- Job: bring cooling water to the closed end of a spot welding electrode. Water returns around the outside of this part.
- Datum: the floor of the electrode's blind bore, at 0.
- Passage around it: 9 mm bore up to 63, at least 10.2 mm up to 125, then 7 mm up to 158.
- Seat in the water head: 5.1 mm bore from 158 upward.
- The return port is centred at 152. The supply port is centred at 186, and its edge meets the seat bore at 181.5.
- Water at 3 bar; no outside load. The joint at the seat must keep supply and return apart.
- 20 a year.

The supply has to enter above the seat and leave close to the electrode's hot end, so a plain straight tube does the whole job. I saw it from drawn brass tube, which resists water and solders readily into a brass head.

An outside diameter of 5 mm fits the 5.1 mm seat with a solder gap. The 0.5 mm wall leaves a 4 mm bore, or 12.6 mm². In the narrowest part of the return, the 7 mm bore, 18.8 mm² stay free around the tube, so the return doesn't choke the supply.

The length is 175 mm. The tube starts 3 mm above the bore's floor, where the ring-shaped outlet is π x 4 x 3 = 38 mm², three times the bore. It ends at 178: that gives 20 mm of soldered seat and stops 3.5 mm short of the supply port.

CAD program (build123d, mm):

```python
"""Lower water tube. Its outlet end is at z = 0, which is 3 mm above the floor of the electrode's bore."""

from build123d import *

UP = (0, 0, 1)
CUT = Mode.SUBTRACT
ELECTRODE_L = 46
WATER_FLOOR = 10
LOWER_HOLDER_L = 104
TAPER_GAP = 2
HOLDER_Z = ELECTRODE_L + TAPER_GAP
TUBE_D = 5
TUBE_WALL = 0.5
TUBE_SEAT = 36
TUBE_GAP = 3


def boss(points, way, d, length, mode=Mode.ADD):
    """A cylinder from each point along way."""
    with Locations(*[Plane(p, z_dir=way).location for p in points]):
        Cylinder(d / 2, length, align=(Align.CENTER, Align.CENTER, Align.MIN), mode=mode)


def disc(d, z0, z1, mode=Mode.ADD):
    boss([(0, 0, z0)], UP, d, z1 - z0, mode)


def ring(outside, bore, length):
    with BuildPart() as sleeve:
        disc(outside, 0, length)
        disc(bore, 0, length, CUT)
    return sleeve.part


holder_length = LOWER_HOLDER_L

result = ring(TUBE_D, TUBE_D - 2 * TUBE_WALL, HOLDER_Z + holder_length + TUBE_SEAT - WATER_FLOOR - TUBE_GAP)
```
